- Job: the rear cross member of a veneer stacker's frame. It carries half of an overhead suction head.
- Datum: mid-length, at the top face of the hanger rail below. Heights go up from there; x runs along the beam.
- Hanger rail: 70 wide, 2,690 long, under the beam along its middle.
- End plates: 180 wide, from 15 below to 215 above the datum, inner faces 2,726 apart. Their M12 bolts stand 70 to either side of the beam's middle plane, with 21 mm heads on the beam's side.
- Air filter unit: on the front face at x = +1,230, height 160. Its back plate is 92 × 40, with two 6.6 holes 70 apart along x.
- Earth terminal for an M6 screw: rear face, x = -1,285, height 70.
- Load: about 8 kN, spread along the rail, with fan vibration.
- Dusty indoor hall; 60 a year.

The load is modest, but the head's belts must stay level, so I want depth. A 100 × 200 × 8 hollow section in S235 gives it without any fabrication: sawn to 2,726, drilled, tapped and painted.

As a simply supported beam it sees 8,000 × 2,726 / 8 = 2.7 kN m. On about 220,000 mm³ that is 12 MPa, with a sag under 0.5 mm.

The end bolts set the width. Their heads leave about 119 mm between them, and a 100 mm tube leaves room for the weld and a socket. The 200 mm height stops 15 short of the end plates' top, again for the weld, and gives the air unit a flat face behind its whole back plate.

The 8 mm wall takes M6 threads directly: two in front for the air unit and one behind for the earth screw. No nuts are needed inside a closed tube. The earth screw's thread and a 16 mm circle round it are masked before painting, so that the terminal sits on bare steel.

CAD program (CadQuery, mm):

```python
"""Rear beam, drawn on end.

z runs along the beam from its left end (x = -1,363 in the brief), y goes up from its mid-height (100 above the datum), and x points to the rear.
"""

import cadquery as cq

TUBE_CORNER = 1.5  # outside corner radius, in walls
POST = (120, 200, 8)  # the frame's posts: width along the beam, depth and wall
POST_X = 1450
POST_FACE = POST_X - POST[0] / 2
CROSS_BEAM, CROSS_BEAM_Z = (100, 200, 8), 2260
BEAM_PAD, BEAM_END = (180, 230, 15), (180, 230, 12)
CROSS_BEAM_LENGTH = 2 * (POST_FACE - BEAM_PAD[2] - BEAM_END[2])
BEAM_EARTH_Z = 2230
JUNCTION_X = 1285
AIR_UNIT_X, AIR_UNIT_Z, AIR_UNIT_BOLTS = 1230, 2320, 70
SIDES = (-1, 1)


def rounded_bar(width, height, radius, length):
    return cq.Workplane("XY").rect(width, height).extrude(length).edges("|Z").fillet(radius)


def make_front_beam():
    width, height, wall = CROSS_BEAM
    outside = rounded_bar(width, height, TUBE_CORNER * wall, CROSS_BEAM_LENGTH)
    inside = rounded_bar(width - 2 * wall, height - 2 * wall, (TUBE_CORNER - 1) * wall, CROSS_BEAM_LENGTH)
    return outside.cut(inside)


air_unit_holes = (
    cq.Workplane("YZ", origin=(-CROSS_BEAM[0] / 2, 0, 0))
    .pushPoints([(AIR_UNIT_Z - CROSS_BEAM_Z, CROSS_BEAM_LENGTH / 2 + AIR_UNIT_X + side * AIR_UNIT_BOLTS / 2) for side in SIDES])
    .circle(6 / 2)
    .extrude(CROSS_BEAM[2])
)
earth_hole = (
    cq.Workplane("YZ", origin=(CROSS_BEAM[0] / 2, 0, 0))
    .center(BEAM_EARTH_Z - CROSS_BEAM_Z, CROSS_BEAM_LENGTH / 2 - JUNCTION_X)
    .circle(6 / 2)
    .extrude(-CROSS_BEAM[2])
)

result = make_front_beam().cut(air_unit_holes).cut(earth_hole)
```
